A strapped battery must not slide about on a drone's hard, smooth roof plate. This part goes between them. Datum: flight stack centre, x forward, y left, in mm.

- The roof is flat, 34 wide at most, 28.4 from x −8.5 to 9 and 25.8 from x −62.5 to −47. These widths include a 0.5 chamfer along its upper edge. Strap windows pierce it between y ±2.1 and ±8.8, at x −55.5 to −34.5, −29 to −5.5 and −3 to 16.5. They must stay open. Other windows, between the same y, lie at x −75 to −57.5 and 20 to 38; no strap uses them.
- Screw heads, 5.7 across and 1.65 high, stand at (−29.8, ±12) and (−80.6, ±10). The battery must not rest on them.
- A camera base begins at x 29.
- The 250 g battery presses with 21.4 N at full throttle.
- Batteries are changed every few minutes, outdoors. The part must stay on the roof and add no fasteners.
- 600 a year, without tooling.

Grip and weather point to rubber. EPDM sheet 2.0 mm thick stands 0.35 mm above the screw heads, so the battery rests on rubber and not on steel.

The sheet comes with an adhesive back, which holds it to the roof without fasteners. A laser cuts outline, windows and tread in one job, so no die is needed for 600 a year.

The pad runs from about x −69 to 25, between the tail screws and the camera base. Its edge is notched in to y ±9 beside the middle screws, 0.15 mm clear of their heads. Where the roof narrows, it overhangs by up to 0.2 mm a side; with the roof's chamfer, up to 0.7 mm of its edge has nothing to stick to. Its slanted ends follow the roof's other windows, and the rear end laps over them by about 0.5 mm. Three pairs of windows repeat the roof's, so the strap passes straight through.

Crossed cuts at 45°, 0.3 mm wide and 0.3 mm deep, divide the top into small diamonds 1.7 mm apart. Their edges grip in both directions, and the shallow cuts leave 1.7 mm of sound rubber below.

The model, in CadQuery:

```python
"""Battery pad. Cut from rubber sheet with an acrylic adhesive on its back; a diamond tread grips the battery."""

from math import radians, sin, tan
import cadquery as cq

CORNER_R = 1.1
SPINE_Y = 2.1
TOP_RAIL_Y = 8.8
STRAP_WINDOWS = [
    [(-55.5, TOP_RAIL_Y), (-49.0, SPINE_Y), (-42.0, SPINE_Y), (-34.5, TOP_RAIL_Y)],
    [(-29.0, SPINE_Y), (-11.3, SPINE_Y), (-5.5, TOP_RAIL_Y), (-22.0, TOP_RAIL_Y)],
    [(-3.0, SPINE_Y), (16.5, SPINE_Y), (12.5, TOP_RAIL_Y), (2.0, TOP_RAIL_Y)],
]
MAT_T = 2.0
MAT_HALF = [(25.0, 0, 2.0), (16.5, 14.4, 2.0), (-22.5, 14.4), (-28.0, 9.0), (-31.5, 9.0), (-36.0, 13.2), (-69.5, 12.8, 0.6), (-56.0, 0)]
MAT_CORNER_R = 0.8
TREAD_PITCH, TREAD_ANGLE = 1.7, 45.0
SIPE_W, SIPE_DEPTH = 0.3, 0.3


def outline(corners, radius=CORNER_R):
    """A face through the corners, each rounded by its own radius or the common one."""
    points = [c[:2] for c in corners]
    shape = cq.Sketch().polygon([*points, points[0]])
    for x, y, *own in corners:
        corner = cq.selectors.NearestToPointSelector((x, y, 0))
        shape = shape.vertices(corner).fillet(own[0] if own else radius).reset()
    return shape


def other_side(corners):
    return [(x, -y, *rest) for x, y, *rest in corners]


def whole(half):
    """The corners of a symmetric outline, from its left half."""
    return [*half, *other_side([c for c in reversed(half) if c[1] != 0])]


def window_pairs(windows, radius=CORNER_R):
    return [outline(corners, radius) for window in windows for corners in (window, other_side(window))]


def sipe_row(box):
    """Where the sipes cross the centre line: the first x, the step and the count; and the y at which they end."""
    slope = radians(TREAD_ANGLE)
    reach, pitch = box.ymax + TREAD_PITCH, TREAD_PITCH / sin(slope)
    run_out = box.ymax / tan(slope)
    return box.xmin - run_out, pitch, round((box.xlen + 2 * run_out) / pitch), reach


part = cq.Workplane("XY").placeSketch(outline(whole(MAT_HALF), MAT_CORNER_R)).extrude(MAT_T)
first, pitch, count, reach = sipe_row(part.val().BoundingBox())
part = part.cut(cq.Workplane("XY").placeSketch(*window_pairs(STRAP_WINDOWS)).extrude(MAT_T))

for angle in (TREAD_ANGLE, -TREAD_ANGLE):
    sipe = (
        cq.Workplane("XY")
        .box(2 * reach / sin(radians(TREAD_ANGLE)), SIPE_W, SIPE_DEPTH, centered=(True, True, False))
        .rotate((0, 0, 0), (0, 0, 1), angle)
        .val()
    )
    sipes = (
        cq.Workplane("XY", origin=(0, 0, MAT_T - SIPE_DEPTH))
        .pushPoints([(first + k * pitch, 0) for k in range(count)])
        .eachpoint(lambda loc: sipe.moved(loc))
    )
    part = part.cut(sipes)

result = part
```
